- Closes the front of an electrical cabinet and carries its filter fan.
- Datum: centre of the opening, on its outer plane.
- Opening: steel posts at x = ±520 mm, a steel sill at y = -194.5, an aluminium profile at y = +194.5. The welded posts may be a millimetre out. Each has two M5 threads in the face toward the opening, at y = -139.5 and +140.5, 16 mm behind the outer plane.
- Fan: bought, 0.5 kg, snaps into a 125 mm square hole in 1.5 mm sheet. Centre at x = 0, y = -77.5. It reaches 56 mm inward.
- Visitors face this side, so it should look plain and give no hold for a screwdriver.
- The cabinet has doors at left and right, through which a fitter can reach.
- Mains voltage inside: the panel must be earthed.
- Knees and bags will knock against it.
- 60 a year.

A plain face with hidden fixings leads to a shallow pan. It is laser cut from 1.5 mm DC01, the sheet that the fan's clips need, then bent and powder coated.

The pan measures 1,038 × 385 mm. This leaves 1 mm at each post for shim washers, which take up the frame's error, and 2 mm above and below. Flanges 25 mm deep on all four sides stiffen the long sheet against knocks. They are bent from one blank and not joined at the corners, so there is no welding to clean up.

Two M5 clearance holes in each side flange, 16 mm behind the face, let screws run sideways into the posts. They are reached only from inside the cabinet.

The fan's opening is cut with the outline. A 5 mm hole in one side flange takes a pressed-in earth stud. The stud and the sheet round it are masked before coating, because powder would insulate the earth wire's terminal.

CAD program (FreeCAD, mm):

```python
"""Front panel."""

import math
import FreeCAD as App
import Part
from FreeCAD import Vector

CELL = 1200
TUBE = 80
SILL_TOP, DECK_TOP, DECK_T = 255, 690, 6
FLANGE_STUD_IN = 10.5
HALF = CELL / 2
INNER = HALF - TUBE
RING_TOP = DECK_TOP - DECK_T
P40_SIZE = 40
GAP, SHIM = 2, 1
PANEL_T, PANEL_DEPTH, PANEL_SCREW_IN, PANEL_SCREW_Z = 1.5, 25, 16, (310, 590)
PANEL_H = RING_TOP - P40_SIZE - SILL_TOP - 2 * GAP
PANEL_Z = SILL_TOP + GAP + PANEL_H / 2
VENT_CUT = 125
VENT_Z = 372
X = Vector(1, 0, 0)
Z = Vector(0, 0, 1)
CLEARANCE = {3: 3.4, 4: 4.5, 5: 5.5, 6: 6.6, 8: 9, 10: 11, 12: 13.5}


def sin(a):
    return math.sin(math.radians(a))


def cos(a):
    return math.cos(math.radians(a))


def plain(at, along, d, depth):
    return Part.makeCylinder(d / 2, depth, Vector(*at), along)


def clear(at, along, m, depth):
    """A screw's clearance hole."""
    return plain(at, along, CLEARANCE[m], depth)


def fold(start, end, leg, t):
    """A flange, bent up square at an inside radius of one thickness, for a sheet that lies from z = 0 to t."""
    edge = end - start
    out = edge.cross(Z).normalize()

    def bend(r, a):
        return start + out * (r * sin(a)) + Z * (2 * t - r * cos(a))

    inside, outside = bend(t, 90), bend(2 * t, 90)
    section = Part.Wire([
        Part.Arc(bend(2 * t, 0), bend(2 * t, 45), outside).toShape(),
        Part.makePolygon([outside, outside + Z * leg, inside + Z * leg, inside]),
        Part.Arc(inside, bend(t, 45), bend(t, 0)).toShape(),
        Part.makeLine(bend(t, 0), bend(2 * t, 0)),
    ])
    return Part.Face(section).extrude(edge)


def pan_folds(w, h, depth, t):
    """Four flanges round a panel that is w by h outside."""
    x, y = w / 2 - 2 * t, h / 2 - 2 * t
    corners = [Vector(-x, -y, 0), Vector(x, -y, 0), Vector(x, y, 0), Vector(-x, y, 0)]
    return [fold(a, b, depth - 2 * t, t) for a, b in zip(corners, corners[1:] + corners[:1])]


STUD_HOLE = 5


def flange_stud_hole(width, hand=1):
    """For the earth stud, in a side flange of a panel or door"""
    return plain((hand * width / 2, 0, FLANGE_STUD_IN), X * -hand, STUD_HOLE, PANEL_T)


PANEL_W = 2 * (INNER - SHIM)
PANEL_STUD_HOLE = flange_stud_hole(PANEL_W)
PANEL_FOLDS = pan_folds(PANEL_W, PANEL_H, PANEL_DEPTH, PANEL_T)
PANEL_SCREW_HOLES = [clear((s * (PANEL_W / 2 - PANEL_T), z - PANEL_Z, PANEL_SCREW_IN), X * s, 5, PANEL_T) for s in (-1, 1) for z in PANEL_SCREW_Z]

sheet_w, sheet_h = PANEL_W - 4 * PANEL_T, PANEL_H - 4 * PANEL_T
panel = Part.makeBox(sheet_w, sheet_h, PANEL_T, Vector(-sheet_w / 2, -sheet_h / 2, 0))
vent = Part.makeBox(VENT_CUT, VENT_CUT, PANEL_T + 2, Vector(-VENT_CUT / 2, VENT_Z - PANEL_Z - VENT_CUT / 2, -1))
panel = panel.cut(vent)
panel = panel.multiFuse(PANEL_FOLDS).removeSplitter()
panel = panel.cut([*PANEL_SCREW_HOLES, PANEL_STUD_HOLE])

result = panel
Part.show(result)
```
